In a 10 kV load-break switch, a copper tip on the moving blade must keep contact until the main contacts have parted, so that the arc burns the tip alone. This part is the fixed contact that grips the tip.

- Datum: the front face of a flat copper bar, 38 mm wide, that carries the part.
- The tip is 6.35 mm thick and 16 mm wide. It moves straight away from the bar, near enough. With the switch closed its middle is 29 mm out.
- The main contacts let go when the tip's middle is 81 mm out. The grip must last beyond that.
- The tip must re-enter by itself at about 4 m/s.
- An insulating chute leaves a space 20 mm wide, 41 mm high and 96 mm deep.
- Load current is 23 A.
- 360 a year.

The contact has to be springy, conduct, and survive short arcs. Phosphor bronze strip, 1.21 mm thick and 22 mm wide, does that as a single U with a flat base to solder to the bar. Soft solder leaves the spring temper alone.

The sides start 14 mm apart at the base and close to 6.35 mm, the tip's thickness, from 50 to 85 mm out. With the switch closed the tip therefore stands free in the wider part, and the grip wears only during a stroke. When the main contacts let go, the tip's rear edge is at about 73 mm, so 12 mm of grip remains.

Past 85 mm the sides flare to 14 mm again over the last 8 mm, which guides the tip back in. The total height is 93 mm. The strip is laser cut, then formed further in than it sits, so that the sides press on the tip.

The part in CadQuery (millimetres):

```python
"""Arcing jaw."""

import math
import cadquery as cq

LIGHT = 1.21
PLATE_6 = 6.35
JAW_OUT, JAW_FLARE, JAW_BASE, JAW_W = 85, 8, 14, 22


def outline(corners, plane):
    """A closed outline through corners (u, v) or (u, v, radius), from a sharp corner."""
    sketch = plane.moveTo(*corners[0])
    for before, corner, after in zip(corners, corners[1:], corners[2:] + corners[:1]):
        if len(corner) == 2:
            sketch = sketch.lineTo(*corner)
            continue
        u, v, radius = corner
        point = cq.Vector(u, v)
        back = (cq.Vector(*before[:2]) - point).normalized()
        ahead = (cq.Vector(*after[:2]) - point).normalized()
        setback = radius / math.tan(back.getAngle(ahead) / 2)
        start, end = point + back * setback, point + ahead * setback
        sketch = sketch.lineTo(start.x, start.y).tangentArcPoint((end.x, end.y), relative=False)
    return sketch.close()


def folded(path, thick, plane, radius=None):
    """The section of a bent sheet. The path is one of its faces; the metal lies to the left of it."""
    radius = radius or thick
    ways = [(cq.Vector(b) - cq.Vector(a)).normalized() for a, b in zip(path, path[1:])]
    near, far = [], []
    for point, come, go in zip(path, [ways[0], *ways], [*ways, ways[-1]]):
        across = cq.Vector(point) + cq.Vector(-come.y - go.y, come.x + go.x) * (thick / (1 + come.dot(go)))
        turn = come.cross(go).z
        radii = ((), ()) if abs(turn) < 1e-9 else ((radius,), (radius + thick,))[::1 if turn < 0 else -1]
        near.append((*point, *radii[0]))
        far.append((across.x, across.y, *radii[1]))
    return outline(near + far[::-1], plane)


def spring_jaw(side, thick, width):
    """A U of spring strip standing on z = 0, from the inner face of one side, top first."""
    path = [*side, *((-x, z) for x, z in reversed(side))]
    plane = cq.Workplane("XZ", origin=(0, width / 2, 0))
    return folded(path, thick, plane, 2 * thick).extrude(width)


waist = PLATE_6 / 2

result = spring_jaw([(JAW_BASE / 2, JAW_OUT + JAW_FLARE), (waist, JAW_OUT), (waist, JAW_OUT - 35), (JAW_BASE / 2, LIGHT)], LIGHT, JAW_W)
```
